A thin steel tube runs back through a hollow motor to turn an encoder ring with a robot joint's output. This part ties the tube to the output flange. Datum: the flange's outer face, z positive into the joint.

- Flange: recess Ø42.4 × 3 deep, then a bore of Ø22; six M3 threads on Ø34.
- The flange's outer face is clamped flat against the next piece of the arm. At the arm's base, that piece's face reaches in to Ø40.
- Tube: end Ø17.53 js6 over 9.4 mm, bore Ø15; its end face lies at z −2.
- The encoder ring sits 120 mm inside the face and runs 0.8 mm from its reader, so the tube must stand square and at a fixed depth.
- The spinning motor shaft begins at z 6.9.
- Outside the face, the part enters a wire passage 20.7 mm wide.
- A rubber grommet for the wires plugs into the Ø15 bore from outside.
- Load: only the twist of four thin wires.
- 3,000 a year.

The load is slight; squareness 120 mm away is what matters. The tube is therefore pressed into a Ø17.5 JS7 bore, 0.03 mm tight, until it meets a 1 mm lip at z −2. Bore, lip and seating face can be turned in one chucking, so the lip sets both the depth and the right angle.

A long seat holds the tube better than the 2.8 mm flange alone could. The bore runs 8.4 mm, from a collar 3 mm outside the face to a boss that ends at z 6.4, half a millimetre short of the motor shaft. The boss is Ø21.96 and centres the part in the flange's Ø22 bore. The collar is Ø20.6 to enter the wire passage.

Six countersunk holes, Ø6.72 at the disc's outer face, keep the M3 heads flush with it. The Ø42 disc round them is 2.8 mm thick in a recess 3 mm deep, so that face lies 0.2 mm inside the flange's. At a full 3 mm, with ±0.1 mm on each, the disc could stand 0.2 mm proud, and at the base its rim would then hold the clamped faces apart; at 2.8 mm it comes level at worst. 6061 turns cleanly from bar and is strong enough for a 1.5 mm wall round the tube.

The model, in build123d:

```python
"""Large tube hub."""

import math
from build123d import *

CLEAR = {2: 2.4, 2.5: 2.9, 3: 3.4, 4: 4.5, 8: 9}
SUNK_HEAD = 2.24  # ISO 10642: head over thread
PILOT_PLAY = 0.04
LEAD_IN = 0.4
SEAM = 6.5
RECESS = 5
FLANGE_H = RECESS + SEAM
COUPLING_FROM, COUPLING_TO = 30, 150  # the screws stand on two arcs, clear of the barrel
PRELOAD_H = 1
MOTOR_RING_H = 2.5
READER_H = 2.5
READER_GAP = 0.8
PILLAR_H = 16.5
SPIDER_T = 3
DOWEL_INSET = 5
FRONT_FLANGE_T = 2
SEAT_LIP = 1.2
SPIGOT_H = 2
GEAR_PILOT = 1
SHAFT_NOSE, SEAL_GAP, NOSE_GAP = 2.8, 0.3, 0.5
BUSH_HEAD = 1.5
HUB_COLLAR = 3
HUB_COLLAR_WALL = 1.3
HUB_LIP = 1
HUB_SINK = 0.2  # the disc's outer face lies this far inside the flange's, so that it never stands proud
THROAT_T = 2
SHAFT_SNAP_DEPTH = 0.4
CAP_POCKET = 4
CAP_FLOOR = 2


class JointSize:
    """Places along the barrel that follow from a module's sizes."""

    def __init__(self):
        self.seat = self.port - RECESS
        self.coupling_angles = [side + a for side in (0, 180) for a in range(COUPLING_FROM, COUPLING_TO + 1, self.coupling_step)]
        self.flange_z = -self.front - FLANGE_H
        self.shoulder = self.gear_l - self.front
        self.plate_stop = self.shoulder + FRONT_FLANGE_T
        self.front_bearing_z = self.shoulder - self.bearing_reach
        self.seal_z = self.front_bearing_z - THROAT_T - self.seal_w
        self.stack_z = self.plate_stop + self.bearing_w + 2.5
        self.winding_top = self.stack_z + self.stack + self.end_turn
        self.sleeve_top = self.winding_top + SPIGOT_H + 0.5
        self.deck = self.sleeve_top + self.rear_t
        self.rear_bearing_z = self.deck - SEAT_LIP - PRELOAD_H - self.bearing_w
        self.cam_z = -self.front + GEAR_PILOT + 0.5
        self.shaft_z = self.cam_z - self.clip_collar - SHAFT_NOSE
        self.flange_floor = self.cam_z - self.clip_collar - SEAL_GAP - self.flange_z
        self.hub_h = self.shaft_z - NOSE_GAP - self.flange_z
        self.spider_z = self.deck + PILLAR_H
        self.motor_ring_z = self.spider_z - READER_H - READER_GAP - MOTOR_RING_H
        self.shaft_l = self.motor_ring_z + MOTOR_RING_H - self.shaft_z
        self.spider_top = self.spider_z + SPIDER_T
        self.output_ring_z = self.spider_top + READER_H + READER_GAP
        self.board_z = self.spider_top + self.board_post
        self.tube_z = self.flange_z - HUB_COLLAR + HUB_LIP
        self.tube_l = self.board_z - BUSH_HEAD - self.tube_z
        self.hub_bore = self.tube_d - 0.5
        self.shaft_groove = self.bearing_bore - 2 * SHAFT_SNAP_DEPTH
        self.ring_seat_d = self.tube_d - 1
        self.dowel_r = self.pillar_r - DOWEL_INSET
        self.pad_h = self.top - CAP_POCKET - CAP_FLOOR - self.post_l - self.deck
        self.end_d = self.bearing_bore - 1
        self.winding_d = self.stator_d - 3


class Large(JointSize):
    """Sizes of the whole large joint module, used in the arm's first three joints. The coupling screws, bearings and brake noted here are other parts of it."""
    name = "Large"
    nose_d, barrel_d, wall = 116, 118, 3
    front, port, top = 67.5, 66.5, 74
    rim = (28, 39, 63)  # where the cap meets the barrel: far side, middle, port side
    crease, blend = 27, 6
    bead_d, cap_d, lip_d = 122, 115, 114
    post_l, post_r, post_angles = 45, 48, (45, 135, 225, 315)
    plate_d, coupling_r, bolt, coupling_l, keyhole_d = 113, 50, 4, 14, 8.6
    # Fourteen screws at 4 N m give 5.1 kN each; at a friction of 0.12 the bare, dry faces hold 430 N m, 1.7 times what the brake lets through
    coupling_step, coupling_grade, twist = 20, 10.9, 9
    hub_rib_r, mid_rib_r, pocket_floor, window = 23, 39, 27, 26
    gear_size, ratio, gear_d, gear_l, gear_r, gear_screws, gear_screw_l = 25, 121, 110, 34, 51, 12, 35
    spline_d, spline_w, flex_d, pilot_d, race_z, brim_t, cam_l = 85, 11, 63, 68, 6, 3, 13
    flange_r, flange_angles, flange_screw_l = 38.5, [22.5 * k + 11.25 for k in range(16)], 16
    stator_d, stator_bore, stack, end_turn, rotor_bore = 85, 52, 26, 7.5, 32
    bearing, bearing_bore, bearing_d, bearing_w, bearing_ring = 6805, 25, 37, 7, 28.8  # clearance C3
    bearing_reach, bore_groove, bore_snap_t, bore_snap_w = 8, 38, 1.5, 2.3  # the front bearing stands inside the flexspline
    seal_d, seal_w, shaft_bore, flats, clip_groove, clip_t = 35, 5, 19, 22.5, 22.9, 1.2
    journal_d, inner_seal_d, inner_seal_w, clip_collar = 22, 28, 4, 3.3
    web, front_plate_d, rear_d, rear_t, boss_r, boss_angles = 7, 93, 109, 4, 50.5, (36, 120, 240, 324)
    tube_d, tube_bore, hub_d, hub_r, hub_screw, hub_screw_l, hub_t = 18, 15, 42, 17, 3, 6, 3
    star_r, star_root, point_w, brake_r, motor_disc_r, output_disc_r = 22, 17, 6, 25, 19, 16
    pillar_r, spider_r, lead_r, plug_r, socket_r, board_d, board_post = 38, 27, 37, 42, 43.5, 104, 16
    sensor_r, sensor_plug_angle, bus_wire_d = 36, 303, 2.1
    # Dry bronze on steel: the star slips at 2 N m, which is 250 N m at the joint, twice the shoulder's full load
    clutch_d, shim_d, wave_t, wave_turns, wave_force = 32, 35, 0.4, 4, 365
    preload_t, preload = 0.35, 37
    rated, peak, speed, amps = 133, 207, 150, 12


LARGE = Large()
DOWN = (Align.CENTER, Align.CENTER, Align.MAX)


def circle_of(r, angles, z=0, down=False):
    """Places on a bolt circle, x outward; down turns them over."""
    return [Rot(0, 0, a) * Pos(r, 0, z) * Rot(180 * down, 0, 0) for a in angles]


def evenly(count):
    return [(k + 0.5) * 360 / count for k in range(count)]


def chamfered(points):
    """An outline of (r, z) corners; a third number breaks that corner."""
    out = []
    for k, corner in enumerate(points):
        if len(corner) == 2:
            out.append(corner)
            continue
        r, z, size = corner
        for other in (points[k - 1], points[(k + 1) % len(points)]):
            share = size / math.dist((r, z), other[:2])
            out.append((r + (other[0] - r) * share, z + (other[1] - z) * share))
    return out


def half_section(points):
    """The sketch of a turned shape, to revolve about z."""
    with BuildSketch(Plane.XZ) as sketch:
        Polygon(*chamfered(points), align=None)
    return sketch.sketch


def drilled(d, depth):
    Cylinder(d / 2, depth, align=DOWN, mode=Mode.SUBTRACT)


def countersunk(d, depth):
    drilled(CLEAR[d], depth)
    Cone(0, SUNK_HEAD * d / 2, SUNK_HEAD * d / 2, align=DOWN, mode=Mode.SUBTRACT)


def tube_hub_outline(s):
    """z = 0 lies in the output flange's face."""
    bore, seat, boss, collar = s.tube_bore / 2, s.hub_bore / 2, s.tube_d / 2 + 2 - PILOT_PLAY / 2, s.tube_d / 2 + HUB_COLLAR_WALL
    return [(bore, -HUB_COLLAR, 0.3), (collar, -HUB_COLLAR, 0.8), (collar, HUB_SINK), (s.hub_d / 2, HUB_SINK), (s.hub_d / 2, s.hub_t, 0.3), (boss, s.hub_t),
            (boss, s.hub_h, LEAD_IN), (seat, s.hub_h, 0.3), (seat, HUB_LIP - HUB_COLLAR), (bore, HUB_LIP - HUB_COLLAR)]


s = LARGE

with BuildPart() as part:
    revolve(half_section(tube_hub_outline(s)), Axis.Z)
    with Locations(circle_of(s.hub_r, evenly(6), HUB_SINK, down=True)):
        countersunk(s.hub_screw, s.hub_t)

result = part.part
```
